- Joins a log grapple's head to the shaft of the rotator above it, and can be released by hand in the forest.
- Datum: the top face of the head's top plate, which is 12 mm thick and can be cut to suit.
- Rotator shaft: 39.5 mm, upright, its end level with the datum. A 16 mm cross pin passes through it 21 mm up, square to the jaw pivots.
- Oil fittings stick out of the shaft from 47 mm up; stay below them.
- Loads: 1 t hanging on the cross pin, and 325 N m of turning torque through the same pin.
- Outdoors, in mud, −30 to +60 °C.
- 300 a year.

Everything passes through the cross pin, so the wall at its two holes decides the size. I turn the socket from S355 tube, 50 mm outside and 40 mm inside, which slips over the 39.5 mm shaft and welds readily to the head.

The torque puts 325 / 0.045 = 7.2 kN on each wall and the hanging load 4.9 kN, together 8.7 kN. On a 5 mm wall and a 16 mm pin that is about 110 MPa.

The tube is 54 mm long: 12 mm through the plate, so that it can be welded there, and 42 mm above it. That leaves 13 mm of wall over the pin hole, where the load pulls, and 5 mm under the oil fittings. The 16 mm hole is drilled after welding, so that heat can't turn it out of square with the pivots. Both ends are chamfered 0.5 mm.

The model, in FreeCAD:

```python
"""Socket. Its lower end lies on z = 0, so the top face of the head's top plate is at z = 12."""

import FreeCAD as App
import Part
from FreeCAD import Vector

LEAD = 0.5  # lead-in chamfer
TOP_PLATE_T = 12
SOCKET_D, SOCKET_BORE, SOCKET_H = 50, 40, 42  # 40 mm rotator attachment
CROSS_PIN_D = 16
CROSS_PIN_Z = 21


def tube(outside, bore, length):
    """A length of tube, chamfered at both ends."""
    piece = Part.makeCylinder(outside / 2, length).cut(Part.makeCylinder(bore / 2, length))
    return piece.makeChamfer(LEAD, [e for e in piece.Edges if isinstance(e.Curve, Part.Circle)])


socket = tube(SOCKET_D, SOCKET_BORE, SOCKET_H + TOP_PLATE_T)
cross_pin = Part.makeCylinder(
    CROSS_PIN_D / 2, 2 * SOCKET_D, Vector(-SOCKET_D, 0, TOP_PLATE_T + CROSS_PIN_Z), Vector(1, 0, 0)
)

result = socket.cut(cross_pin)
Part.show(result)
```
